This piece closes a vacuum port and carries two water tubes through it. Measure from the port's axis and our sealing face.

The port flange is 70 mm across, with six M6 bolts evenly on 58.7 mm; the bolt set suits 12.7 mm of thickness. Its knife edge, which ours must match, has its tip on 41.9 mm, 0.65 mm under the face, with a 20 degree outer flank. Between them lies a copper gasket, 48.15 x 37 x 2 mm, which each edge bites by 0.3 mm.

The 316L tubes are 6.35 mm (6.48 at most), wall 0.89 mm. They run unbroken through, parallel to the axis, 10 mm either side of it, in line with two bolt holes. Their joints must be vacuum-tight and take 10 N sideways, 126 mm inside the sealing face.

Expect 1e-10 mbar and 300 C bakes. Customers leak-check with helium from outside and pick out old gaskets. 300 a year.

Water stays in the tubes, so the flange needs only to seal and weld well. I choose 304L bar, low in inclusions, because drawn-out inclusions would run through the thickness.

It is turned, with face, recess and knife edge in one chucking so they run true. The 48.3 mm recess centres the gasket within 0.08 mm and holds the spreading copper. The floor, 1.2 mm deep, stays 0.25 mm clear of the bitten gasket. The flank ends in a 0.8 mm flat, clear of the gasket.

The tube holes are 6.5 mm. Round each, a trench 1.5 mm wide and 1 mm deep leaves a 0.85 mm lip, which melts evenly with the tube's wall. Welding there, on the vacuum side, leaves the gap round the tube open to air.

Two slots, 2 mm wide and 1 mm deep, lead from recess to rim between bolt holes, for helium and a pick. The bolt holes are 6.7 mm. A shallow groove runs round the rim.

The part in FreeCAD (millimetres):

```python
"""Flange. The sealing face is z = 0; the vacuum is toward +z."""

from math import cos, radians, sin, tan

import FreeCAD as App
import Part
from FreeCAD import Vector

FLANGE_D, FLANGE_T, RIM_CHAMFER = 70, 12.7, 0.5
RIM_GROOVE_W, RIM_GROOVE_DEPTH = 0.7, 0.5
BOLTS, BOLT_CIRCLE, BOLT_HOLE = 6, 58.7, 6.7
HOLE_CHAMFER = 0.2
RECESS_D, FLOOR_DEPTH = 48.3, 1.2
KNIFE_D, KNIFE_DEPTH, KNIFE_ANGLE = 41.9, 0.65, 20
ROOT_W = 0.8  # the flank ends in a flat of the turning tool's width, clear of the gasket
ROOT_DEPTH = KNIFE_DEPTH + ((RECESS_D - KNIFE_D) / 2 - ROOT_W) * tan(radians(KNIFE_ANGLE))
SLOT_L, SLOT_W, SLOT_DEPTH = 13, 2, 1  # leak-check slots, from the recess to the rim
LIP_D, TRENCH_W, TRENCH_DEPTH = 8.2, 1.5, 1  # a trench leaves a weld lip about as thin as the tube's wall
TUBE_HOLE = 6.5  # takes 1/4 inch tube to ASTM A269, 6.48 at the largest
TUBE_SPACING = 20


def drill(shape, diameter, centres):
    """Drill through holes and chamfer both ends of each."""
    shape = shape.cut([Part.makeCylinder(diameter / 2, FLANGE_T, Vector(x, y, -FLANGE_T)) for x, y in centres])
    rims = [e for e in shape.Edges
            if isinstance(e.Curve, Part.Circle) and abs(e.Curve.Radius - diameter / 2) < 1e-4]
    return shape.makeChamfer(HOLE_CHAMFER, rims)


rim = FLANGE_D / 2
groove_bottom = -FLANGE_T / 2 - RIM_GROOVE_W / 2
groove_top = -FLANGE_T / 2 + RIM_GROOVE_W / 2
profile = [
    (0, -FLANGE_T), (rim - RIM_CHAMFER, -FLANGE_T), (rim, -FLANGE_T + RIM_CHAMFER),
    (rim, groove_bottom), (rim - RIM_GROOVE_DEPTH, groove_bottom),
    (rim - RIM_GROOVE_DEPTH, groove_top), (rim, groove_top),
    (rim, -RIM_CHAMFER), (rim - RIM_CHAMFER, 0), (RECESS_D / 2, 0),
    (RECESS_D / 2, -ROOT_DEPTH), (RECESS_D / 2 - ROOT_W, -ROOT_DEPTH), (KNIFE_D / 2, -KNIFE_DEPTH),
    (KNIFE_D / 2, -FLOOR_DEPTH), (0, -FLOOR_DEPTH),
]
points = [Vector(x, 0, z) for x, z in profile]
flange = Part.Face(Part.makePolygon(points + points[:1])).revolve(Vector(0, 0, 0), Vector(0, 0, 1), 360)

bolt_angles = [radians(i * 360 / BOLTS) for i in range(BOLTS)]
flange = drill(flange, BOLT_HOLE, [(BOLT_CIRCLE / 2 * cos(a), BOLT_CIRCLE / 2 * sin(a)) for a in bolt_angles])

for y in (BOLT_CIRCLE / 2, -BOLT_CIRCLE / 2):
    corner = Vector(-SLOT_W / 2, y - SLOT_L / 2, -SLOT_DEPTH)
    flange = flange.cut(Part.makeBox(SLOT_W, SLOT_L, SLOT_DEPTH, corner))

tube_centres = [(TUBE_SPACING / 2, 0), (-TUBE_SPACING / 2, 0)]
for x, y in tube_centres:
    base = Vector(x, y, -FLOOR_DEPTH - TRENCH_DEPTH)
    trench = Part.makeCylinder(LIP_D / 2 + TRENCH_W, TRENCH_DEPTH, base)
    lip = Part.makeCylinder(LIP_D / 2, TRENCH_DEPTH, base)
    flange = flange.cut(trench.cut(lip))

flange = drill(flange, TUBE_HOLE, tube_centres)

result = flange
Part.show(result)
```
